On a drone's payload plate, the laser scanner's lead runs back from its plug, just where hands may knock it. This part stands over the lead and takes the knocks.

Datum: the plate's top face, on the lead's centre line.
- Plate: 4 mm aluminium with two M3 threads right through, 15 mm to each side of the line.
- Lead: 3.6 mm thick. The plug beside the guard is 18 mm wide and its top is 8 mm above the plate; it should pass underneath.
- The part must come off without unplugging the lead.
- No sharp edge may touch the lead.
- Outdoors, easy to see.
- 2,000 a year.

The lead has to stay plugged in while the guard comes off, so the guard is an arch, open at the bottom. Its opening is 21 mm wide and 14 mm high with 8 mm corner radii, which clears the 18 x 8 mm plug.

It must not bend down on to the lead when it is hit. I cut it from 8 mm 6061 plate: two feet 9 mm wide and a bar 7.5 mm deep over the lead. The profile is flat, so a laser cuts it in one pass, and 2,000 a year does not justify a die. Tumbling takes the edges off before it is painted in a bright colour.

One 3.2 mm hole runs down through the whole height of each foot, with at least 2.4 mm of metal around it. The long screws press the feet on the plate, so a knock does not bend them alone. At a height of 21.5 mm, M3 x 25 screws reach 3.5 mm into the 4 mm plate and do not stick out below.

The model, in CadQuery:

```python
"""Cable guard, drawn lying down: y = 0 is the plate's top face and y runs up from it, x = 0 is the lead's centre line, and z runs along the lead."""

import cadquery as cq

GUARD_HIGH = 21.5
GUARD_SCREW = 15
SIGNS = (1, -1)

GUARD_THICK = 8

opening = (
    cq.Workplane("XY")
    .box(2 * 10.5, 14, GUARD_THICK, centered=(True, False, False))
    .edges("|Z and >Y")
    .fillet(8)
)

blank = (
    cq.Workplane("XY")
    .box(2 * 19.5, GUARD_HIGH, GUARD_THICK, centered=(True, False, False))
    .edges("|Z and >Y")
    .fillet(1.5)
    .cut(opening)
)

result = (
    blank
    .copyWorkplane(cq.Workplane("ZX", origin=(0, GUARD_HIGH, GUARD_THICK / 2)))
    .pushPoints([(0, s * GUARD_SCREW) for s in SIGNS])
    .hole(3.2)
)
```
